This guard rides with a grinding head and covers the wheel chamber's 690 mm wide window above the work. The head carries it by a block 96 mm wide and 32 mm high, the datum for all places; it runs on upright rods at x ±525 mm, which the head must not strain when it is 1.5 mm out sideways. With the head lowest, the window's top edge is at height 380 mm. On its front a carrier slides between gibs with M10 screws at x ±218, heights 51, 126 and 201 mm; a drive has M10 threads at x ±46, heights 414 and 494 mm; chain sleeves have M8 screws at x ±278 and ±318, heights 62 and 172 mm; a cable conduit runs at x 572 mm and on across the front at height 508 mm, in clips with M6 screws at x 540, height 22 mm, and at x 266 and 499, height 476 mm. A wiper behind the guard has M6 threads at x ±231, heights 277 and 293 mm. Three oil distributors have M4 screws 20 mm to each side of x -425 and 315, height 410 mm, and of x 68, height 272 mm; oil lines pass through the guard at x -372, height 452 mm, x -345, height 410 mm, and x 372, heights 442 and 474 mm. Carrier and column are 25 mm apart. If the guard jams, the block presses with 34 kN, the feed's peak of 28 kN and the head's weight of 6 kN; 40 a year.

The guard must follow the head in height only. Its window for the block is 99 mm wide, which gives 1.5 mm of float to each side, but 32 mm high, with almost no play. I therefore mill the window after the shield is welded and relieved.

A jam while the head goes down loads the 48 mm strip under the window. Across 99 mm it sees 34 000 x 99 / 8 / (12 x 48² / 6) = 91 N/mm², and S235 yields at 235.

The plate is 1174 mm wide, to reach past the rods and carry the conduit. It ends 527 mm above the datum, which backs the drive and still covers the window's top edge by 147 mm with the head lowest.

I cut it by laser from 12 mm S235. That thickness gives the M10 gib screws 10 mm of thread, one diameter, and leaves 13 mm to the column.

The model, in CadQuery:

```python
"""Shield plate. Here z starts at the floor: the datum, the middle of the head's block, is at z = 1278."""

import cadquery as cq

SIDES = (-1, 1)
SHIELD_X, SHIELD_Y, SHIELD_Z = 587, (-25, -13), (1214, 1805)
CARRIER_X = 200
CARRIER_GIB_Z = (1304, 1504)
DRIVE_BLOCK = (96, 32)
SHIELD_FLOAT = 1.5
CHAIN_X = 372
SLEEVE_PAD_ZS = (1340, 1450)
TRIM_HOUSING_Z = 1652
TRIM_TOP_Z = 1812
ARM_Z = (1258, 1298)
CONDUIT_Z = 1786
CLIP_XS = (266, 499)
CLEAR = {6: 6.6, 10: 11}


def both(half, middle=0):
    return middle - half, middle + half


def middle(span):
    return (span[0] + span[1]) / 2


def grid(xs, zs):
    return [(x, z) for x in xs for z in zs]


SHIELD_T = SHIELD_Y[1] - SHIELD_Y[0]
CARRIER_GIB_SCREWS = grid(both(CARRIER_X + 18), [middle(CARRIER_GIB_Z) + z for z in (-75, 0, 75)])
WIPER_Z = 1563
WIPER_SCREWS = grid(both(231), both(8, WIPER_Z))
DISTRIBUTORS = [(-425, 1688), (315, 1688), (68, 1550)]
SHIELD_OIL_SLOTS = [(-CHAIN_X, 1730), (-345, 1688), (CHAIN_X, 1720), (CHAIN_X, 1752)]  # behind the chain sleeves
DISTRIBUTOR_SCREWS = [(x + dx, z) for x, z in DISTRIBUTORS for dx in both(20)]
CLIP_SCREWS = [(x, CONDUIT_Z - 32) for x in CLIP_XS] + [(SHIELD_X - 15 - 32, 1300)]
SLEEVE_SCREWS = grid([side * (CHAIN_X + x) for side in SIDES for x in (-54, -94)], SLEEVE_PAD_ZS)
TRIM_HOUSING_SCREWS = grid(both(46), (TRIM_HOUSING_Z + 40, TRIM_TOP_Z - 40))
DRIVE_BLOCK_R = 6.5

# local coordinates are (x, z), and the plate lies behind the workplane
front = cq.Workplane("XZ", origin=(0, SHIELD_Y[0], 0))

drive_window = (
    front.moveTo(0, middle(ARM_Z))
    .rect(DRIVE_BLOCK[0] + 2 * SHIELD_FLOAT, DRIVE_BLOCK[1])
    .extrude(-SHIELD_T)
    .edges("|Y")
    .fillet(DRIVE_BLOCK_R)
)

part = (
    cq.Workplane("XZ", origin=(0, SHIELD_Y[0], 0))
    .moveTo(0, middle(SHIELD_Z))
    .rect(2 * SHIELD_X, SHIELD_Z[1] - SHIELD_Z[0])
    .extrude(-SHIELD_T)
    .edges("|Y")
    .fillet(4)
    # clearance holes
    .pushPoints(TRIM_HOUSING_SCREWS)
    .hole(CLEAR[10])
    .pushPoints(WIPER_SCREWS)
    .hole(CLEAR[6])
    .cut(drive_window)
    # tapped holes
    .pushPoints(CARRIER_GIB_SCREWS)
    .hole(10)
    .pushPoints(DISTRIBUTOR_SCREWS)
    .hole(4)
    .pushPoints(SLEEVE_SCREWS)
    .hole(8)
    .pushPoints(CLIP_SCREWS)
    .hole(6)
    # oil slots
    .pushPoints(SHIELD_OIL_SLOTS)
    .slot2D(28 + 20, 20)
    .cutBlind(-SHIELD_T)
)

result = part
```
